Inside a quadcopter's nose, this part holds down the front of the removable cover, whose hook slides aft under it before the cover is swung shut. With the datum on the shell's floor below the hook's tip, and x aft, the hook's toe is 20 mm wide, 4 mm long and 3 mm thick, with its top at 15 mm, and rises at x = -4 into an upright limb; the flat floor begins at x = -7, an air grille's hole at x = 19, and a deck lies 21 mm above the floor. If someone lifts the aircraft by its cover, up to 22 N pulls upward here, and 50 are needed a year.

The toe comes from the nose side, so the keeper is a hooked wall that opens forward. Its lip lies at 15 mm, reaches 3.4 mm over the toe and stops 0.6 mm short of the hook's limb. A small bevel under its edge leads the toe in, and the wall stands 1 mm behind the toe's tip, so the cover finds its place before the wall is touched.

The lip is 3 mm thick, the wall 3 mm at the top and thicker below, and both are 24 mm wide, 2 mm more than the toe each side. At worst 22 N acts 5.3 mm from the wall's middle: 117 N mm over 36 mm³, plus the pull, is about 3.5 MPa. The top ends 3 mm below the deck. An 18 x 24 mm foot gives 430 mm² for adhesive, so no screw pierces the belly. Sintered PA12 needs no tool for 50 pieces.

The model, in FreeCAD:

```python
"""Nose keeper. Bonded to the lower shell's floor, with its lip over the hook's toe.

Drawn in the aircraft's coordinates, x aft and z up: the datum, on the floor below the hook's tip, is at (-119, 0, 153.5).
"""

import FreeCAD as App
import Part
from FreeCAD import Vector

PLATE_T = 2
BELLY_Z = 152
SHELL_T = 1.5
FLOOR_Z = BELLY_Z + SHELL_T
HOOK_X, HOOK_Z, HOOK_T, HOOK_TOE, HOOK_W = -119, 168.5, 3, 4, 20  # the toe's tip, under the keeper in the nose
KEEPER_FOOT = (-124, -106)


(front, back), wall, top, foot = KEEPER_FOOT, HOOK_X + 1, HOOK_Z + HOOK_T, FLOOR_Z + PLATE_T
lip = HOOK_X - HOOK_TOE + 0.6
half_width = HOOK_W / 2 + 2
points = [
    (front, FLOOR_Z),
    (back, FLOOR_Z),
    (back, foot),
    (wall + HOOK_T + 2, foot + 2),
    (wall + HOOK_T, top),
    (lip, top),
    (lip, HOOK_Z + 0.6),
    (lip + 0.6, HOOK_Z),
    (wall, HOOK_Z),
    (wall, foot + 2),
    (front, foot),
]
outline = Part.makePolygon([Vector(x, -half_width, z) for x, z in [*points, points[0]]])
keeper = Part.Face(outline).extrude(Vector(0, 2 * half_width, 0))

result = keeper
Part.show(result)
```
